The last gear of a robot servo is also its output shaft. z runs along the axis from the rear bearing's rear face, in mm.

- Bearings: 5 x 9 x 2.5 at z 0 to 2.5, and 6 x 10 x 2.5 at z 12.7 to 15.2. Both sit in blind seats and open toward each other.
- Driven by a pinion of 13 teeth, module 0.4, shift +0.35, 11 mm away, with teeth at z 6.5 to 10.3.
- Other wheels on the pinion's axis reach radius 7.7 at z 2.9 to 3.9, and 7.4 at z 10.3 to 12.3.
- An angle sensor's plastic shaft, 2.5 across with a 0.5 deep flat, enters from the rear up to z 3. It must follow without lash.
- The front end, at z 21.4, takes standard 25-tooth horns, 5.94 across, and an M3 x 8 screw.
- 1.62 N m at stall, greased, turning endlessly both ways; 20,000 a year.

A gear, a spline and a blind bore with a flat sit on one short shaft. Cut from bar, the flat would need a rotary broach, as its hole is blind, and teeth and spline a hob each, so the piece is metal injection moulded with all three, in case-hardening steel. The thread is tapped, and the journals are ground.

The 11 mm centres at module 0.4 leave 42 teeth. Their force is 1.62 N m / 8.4 mm = 193 N, or 210 N with the mesh's friction, on a 3.2 mm face. The roots get a 0.2 mm radius, since no hob rounds them. Recesses of 0.7 mm on both sides thin the web to 1.8 mm.

The shaft stays at 5.8 to 6.7 mm where the other wheels pass, which leaves them at least 0.25 mm. Its shoulders stop 0.1 mm short of each bearing. At the spline's root, over the M3 thread, torsion is about 79 MPa.

In the sensor's bore a small rib opposite the flat leaves 1.965 mm for a shaft 2.0 mm thick there, so it bites and takes out the lash.

CAD program (CadQuery, mm):

```python
"""Output gear.

It is drawn from its own rear end at z = 0, which lies 0.1 mm in front of the rear bearing's rear face.
DECK, SHAFT_TOP and the names in _Z are levels in the servo, whose zero lies 12 mm behind that face.
"""

import math
import cadquery as cq

LEAD_IN = 0.3
TAPER = 0.05
DECK = 14.5  # level of the rear bearing's front face


class Gear:
    def __init__(self, module, teeth, shift, angle=20):
        self.module, self.teeth, self.shift, self.angle = module, teeth, shift, angle


SHIFT, BACKLASH = 0.35, 0.02  # each hobbed gear's teeth are thinned by the backlash
OUTPUT_BACKLASH, OUTPUT_ROOT_R = 0.05, 0.2  # the output wheel's teeth are moulded: they scatter more, and no hob rounds their roots
OUTPUT_WHEEL = Gear(0.4, 42, -SHIFT)
SPLINE = Gear(0.22, 25, 0, 30)  # the 25-tooth servo spline, 5.9 across
END_PLAY = 0.1
GEAR_GAP = 0.6  # between gears that pass over each other: end play takes 0.25 of it at most, and the rest is for tilt and tolerances
TOOTH_BREAK = 0.1
BUSH_PROUD = 0.1
WHEEL_1_W, WHEEL_2_W, WHEEL_3_W, OUTPUT_WHEEL_W = 1, 1.4, 2, 3.2
STUB_PROUD = 0.2  # a pinion's end stands out of its wheel as the thrust face
GEAR_1_Z = DECK + BUSH_PROUD + END_PLAY
WHEEL_1_Z = GEAR_1_Z + STUB_PROUD
WHEEL_2_Z = WHEEL_1_Z + WHEEL_1_W + GEAR_GAP
GEAR_3_Z = WHEEL_2_Z + WHEEL_2_W + GEAR_GAP
WHEEL_3_Z = GEAR_3_Z + OUTPUT_WHEEL_W + GEAR_GAP
TRAIN_TOP = WHEEL_3_Z + WHEEL_3_W + STUB_PROUD


class Bearing:
    def __init__(self, bore, outside, width):
        self.bore, self.outside, self.width = bore, outside, width


UPPER, LOWER = Bearing(6, 10, 2.5), Bearing(5, 9, 2.5)  # MR106 and MR95
CRUSH_R = 0.25
UPPER_Z, LOWER_Z = TRAIN_TOP + 2 * END_PLAY, DECK - LOWER.width
SHAFT_Z, SHAFT_TOP = LOWER_Z + END_PLAY, 33.4
COLLAR_D, SHOULDER_D, SPLINE_L = 5.8, 6.6, 3.6
WHEEL_RIM, WHEEL_RECESS, WEB_R = 1.2, 0.7, 0.5
NECK_RELIEF, JOURNAL_BREAK = 0.02, 0.2  # the neck clears the upper bearing's bore
THREAD_D, THREAD_L, TAP_DRILL_D, TAP_DRILL_L = 3, 7.2, 2.5, 9  # for the M3 x 8 horn screw
POT_BORE_L, POT_PLAY = 6, 0.03  # a bore with a flat, which turns the potentiometer's shaft
POT_BITE = 0.05  # a rib bites into that plastic shaft and holds flat on flat, so the angle is read without lash
POT_SHAFT_D = 2.5
POT_FLAT = 0.5


def level(z):
    return cq.Workplane("XY", origin=(0, 0, z))


def tip_d(gear):
    return gear.module * (gear.teeth + 2 + 2 * gear.shift)


def root_d(gear):
    return gear.module * (gear.teeth - 2.5 + 2 * gear.shift)


def tooth_outline(gear, backlash=BACKLASH, root_r=0):
    """Involute spur teeth, one of them on +X. Where the roots are rounded, the involute starts just above their radius."""
    angle = math.radians(gear.angle)
    base = gear.module * gear.teeth / 2 * math.cos(angle)
    root, tip = root_d(gear) / 2, tip_d(gear) / 2
    thick = (math.pi / 2 + 2 * gear.shift * math.tan(angle) - backlash / gear.module) / gear.teeth + math.tan(angle) - angle
    pitch = 2 * math.pi / gear.teeth

    def flank(r, side, turn):
        roll = math.acos(min(base / r, 1))
        half = thick - math.tan(roll) + roll
        return r * math.cos(turn + side * half), r * math.sin(turn + side * half)

    start = max(base, root + 1.2 * root_r)
    radii = [start + (tip - start) * k / 4 for k in range(5)]
    teeth = cq.Workplane("XY").moveTo(*flank(0.95 * root, -1, 0))
    for k in range(gear.teeth):
        turn = k * pitch
        teeth = (
            teeth.lineTo(*flank(start, -1, turn))
            .spline([flank(r, -1, turn) for r in radii[1:]], includeCurrent=True)
            .threePointArc((tip * math.cos(turn), tip * math.sin(turn)), flank(tip, 1, turn))
            .spline([flank(r, 1, turn) for r in radii[-2::-1]], includeCurrent=True)
            .lineTo(*flank(0.95 * root, 1, turn))
            .lineTo(*flank(0.95 * root, -1, turn + pitch))
        )
    return cq.Sketch().circle(root).face(teeth.close().val()).clean()


def flatted_shaft(play=0):
    """The section of the potentiometer's shaft, with its flat toward +X."""
    r = (POT_SHAFT_D + play) / 2
    flat = r - POT_FLAT
    half = math.sqrt(r**2 - flat**2)
    return cq.Workplane("XY").moveTo(flat, half).threePointArc((-r, 0), (flat, -half)).close()


JOURNAL_END, WHEEL_START = DECK + END_PLAY - SHAFT_Z, GEAR_3_Z - SHAFT_Z
WHEEL_END, SHOULDER_END = WHEEL_START + OUTPUT_WHEEL_W, UPPER_Z - END_PLAY - SHAFT_Z
NECK_START, SHAFT_L = UPPER_Z + UPPER.width - SHAFT_Z, SHAFT_TOP - SHAFT_Z


def output_body(stock=0):
    """Shaft, wheel and spline of the output gear, as they are moulded; stock is left on the journals and their shoulders."""
    root = root_d(OUTPUT_WHEEL) / 2
    lower, upper, rim = LOWER.bore / 2 + stock, UPPER.bore / 2 + stock, root - TOOTH_BREAK
    hub, inside, slant = SHOULDER_D / 2, root - WHEEL_RIM, WHEEL_RECESS / 2
    web_start, web_end, spline_start = WHEEL_START + WHEEL_RECESS, WHEEL_END - WHEEL_RECESS, SHAFT_L - SPLINE_L

    def on_web(edge):
        z = edge.Center().z
        return math.isclose(z, web_start, abs_tol=0.001) or math.isclose(z, web_end, abs_tol=0.001)

    def at_root(edge):
        center = edge.Center()
        return math.isclose(math.hypot(center.x, center.y), root, abs_tol=0.001)

    body = (
        cq.Workplane("XZ")
        .polyline([
            (0, 0), (LOWER.bore / 2 - LEAD_IN, 0), (lower, LEAD_IN + stock), (lower, JOURNAL_END - stock),  # lower journal
            (COLLAR_D / 2, JOURNAL_END - stock), (COLLAR_D / 2 + TAPER, web_start),  # collar
            (inside - slant, web_start), (inside, WHEEL_START), (rim, WHEEL_START),  # web and rim
            (rim, WHEEL_END), (inside, WHEEL_END), (inside - slant, web_end),
            (hub + TAPER, web_end), (hub, SHOULDER_END + stock),  # shoulder
            (upper, SHOULDER_END + stock), (upper, NECK_START),  # upper journal
            (UPPER.bore / 2 - NECK_RELIEF, NECK_START + JOURNAL_BREAK), (tip_d(SPLINE) / 2 - NECK_RELIEF, spline_start),  # neck
            (0, spline_start),
        ])
        .close()
        .revolve(360, (0, 0, 0), (0, 1, 0))
        .edges("%CIRCLE").filter(on_web).fillet(WEB_R)
    )
    wheel = (
        level(WHEEL_START)
        .placeSketch(tooth_outline(OUTPUT_WHEEL, OUTPUT_BACKLASH, OUTPUT_ROOT_R).circle(root - WHEEL_RIM / 2, mode="s"))
        .extrude(OUTPUT_WHEEL_W)
        .edges("|Z").filter(at_root).fillet(OUTPUT_ROOT_R)
    )
    spline = level(spline_start).placeSketch(tooth_outline(SPLINE, backlash=0)).extrude(SPLINE_L)
    rib = (
        level(2 * LEAD_IN)
        .center(POT_BITE - POT_SHAFT_D / 2 - CRUSH_R, 0)
        .circle(CRUSH_R)
        .extrude(POT_BORE_L - 2 * LEAD_IN)
    )
    return (
        body.union(wheel)
        .union(spline)
        .cut(flatted_shaft(POT_PLAY).extrude(POT_BORE_L))
        .faces("<Z").edges().filter(lambda e: e.BoundingBox().xmax < POT_SHAFT_D / 2 + POT_PLAY).chamfer(LEAD_IN)
        .union(rib)
        .faces(">Z").workplane(origin=(0, 0, SHAFT_L))
        .hole(TAP_DRILL_D, TAP_DRILL_L)
    )


result = (
    output_body()
    .faces(">Z").workplane(origin=(0, 0, SHAFT_L))
    .cskHole(THREAD_D, THREAD_D + 2 * TOOTH_BREAK, 90, THREAD_L)
)
```
